This is the hinge pin for a folding lifting handle.

It runs through the two rims of an aluminium tray. Each rim is 7 mm thick; their outer faces are 112 mm apart and both are drilled 3.05 mm in line. Between them, the handle's two legs have 3.2 mm eyes, centred 45 mm either side of the middle. The handle must turn freely by hand.

The pin must not wander out or project from either rim, because parts move past the front one. It goes in from the front after the handle is in place, and it should come out again with a punch.

Each leg pulls with 42.5 N. Wash water and isopropanol reach it. Annual need: 4,000.

Bright 3 mm stainless 304 rod already has the running surface, so only the ends are worked: faced, chamfered 0.3 mm, and knurled at one end.

The length is 111 mm, which leaves each end 0.5 mm inside its rim. The knurl is 4 mm long and measures 3.08 mm once pressed into the 3.05 mm front hole. Everything ahead of it slides freely, so the press acts only over the last few millimetres and the long rod is not pushed through a tight fit. A punch from the back drives it out.

Bending grows from the rim to the leg and stays at its worst from one leg to the other. Taken to the middle of the rim, 42.5 N × 7.5 mm = 319 N·mm, and over 2.65 mm³ that is 120 MPa, below the yield of 304.

The model, in OpenSCAD:

```openscad
// Pivot rod.

$fn = 96;

ROD_D = 3;
ROD_LENGTH = 111;
ROD_CHAMFER = 0.3;
KNURL_D = 3.08;  // as pressed into the front rim; its crests are raised to 3.2
KNURL_LENGTH = 4;

module rod() {
    rotate_extrude()
        polygon([
            [0, 0],
            [ROD_D / 2 - ROD_CHAMFER, 0],
            [ROD_D / 2, ROD_CHAMFER],
            [ROD_D / 2, ROD_LENGTH - KNURL_LENGTH],
            [KNURL_D / 2, ROD_LENGTH - KNURL_LENGTH],
            [KNURL_D / 2, ROD_LENGTH - ROD_CHAMFER],
            [KNURL_D / 2 - ROD_CHAMFER, ROD_LENGTH],
            [0, ROD_LENGTH]
        ]);
}

rod();
```
